- Brings the light of a running lamp to the outside of a mains appliance, and keeps fingers insulated from the lamp, which is live.
- Datum: lamp axis; z up from the worktop.
- The 3 mm LED's top is at z 52.7. It stands in a round plastic socket: Ø6.4 at its top, z 53, widening 0.6° a side downward to a plate at z 41.1. A slot for the LED's bare legs opens its rear wall over the whole height.
- The cover above has a hole of Ø3.7 at the skin, z about 60.6, and a face at z 55.1 that can hold the part down.
- Double insulation at 230 V: 2 mm solid, 8 mm over surfaces.
- Splashes, fat, wiping with detergent.
- It drops in from above before the cover closes. 100,000 a year.

A plain light pipe would leave a short path along its side to the live LED, so the pipe stands on a closed cap that fits over the socket.

- Flame-retardant polycarbonate, moulded in translucent dark red: clear enough to pass the light, and tough.
- The cap's roof is 2 mm thick and rests on the socket at z 53.
- Its skirt reaches 7 mm down the socket with 0.1 mm of play a side. The shortest surface path, from a leg in the socket's slot, passes under the skirt's 1.2 mm rim and 9 mm up its outside: at least 10 mm, against the 8 needed.
- The pipe is Ø3.4 at its top, z 61.2, so it stands just proud of the skin. Its rim is rounded by 1.5 mm for wiping.
- The cap's shoulder at z 55 lies 0.1 mm under the cover, so no glue or screw is needed.
- Draft runs one way, so the tool needs no slide.

CAD program (FreeCAD, mm):

```python
"""Indicator lens. Light pipe on a closed cap, which insulates the LED from the outside."""

import math

import FreeCAD as App
import Part
from FreeCAD import Vector

DRAFT = 0.6
LENS_D = 3.4
LENS_TOP = 61.2
SOCKET_D = 6.4
SOCKET_TOP = 53
LENS_ROOF = 2
LENS_SKIRT = 7
PLAY = 0.1


def tan(degrees):
    return math.tan(math.radians(degrees))


def post(x, y, tip, root, d):
    """A round boss or core pin along z, d across at its tip and drafted toward its root."""
    height = abs(root - tip)
    return Part.makeCone(
        d / 2,
        d / 2 + height * tan(DRAFT),
        height,
        Vector(x, y, tip),
        Vector(0, 0, root - tip),
    )


rim, roof = SOCKET_TOP - LENS_SKIRT, SOCKET_TOP + LENS_ROOF
pipe = post(0, 0, LENS_TOP, roof, LENS_D)
top_edges = [e for e in pipe.Edges if e.CenterOfMass.z > LENS_TOP - 0.01]
pipe = pipe.makeFillet(1.5, top_edges)
cap = post(0, 0, roof, rim, SOCKET_D + 2.6)
socket = post(0, 0, SOCKET_TOP, rim, SOCKET_D + 2 * PLAY)
lens = pipe.fuse(cap).cut(socket)

result = lens
Part.show(result)
```
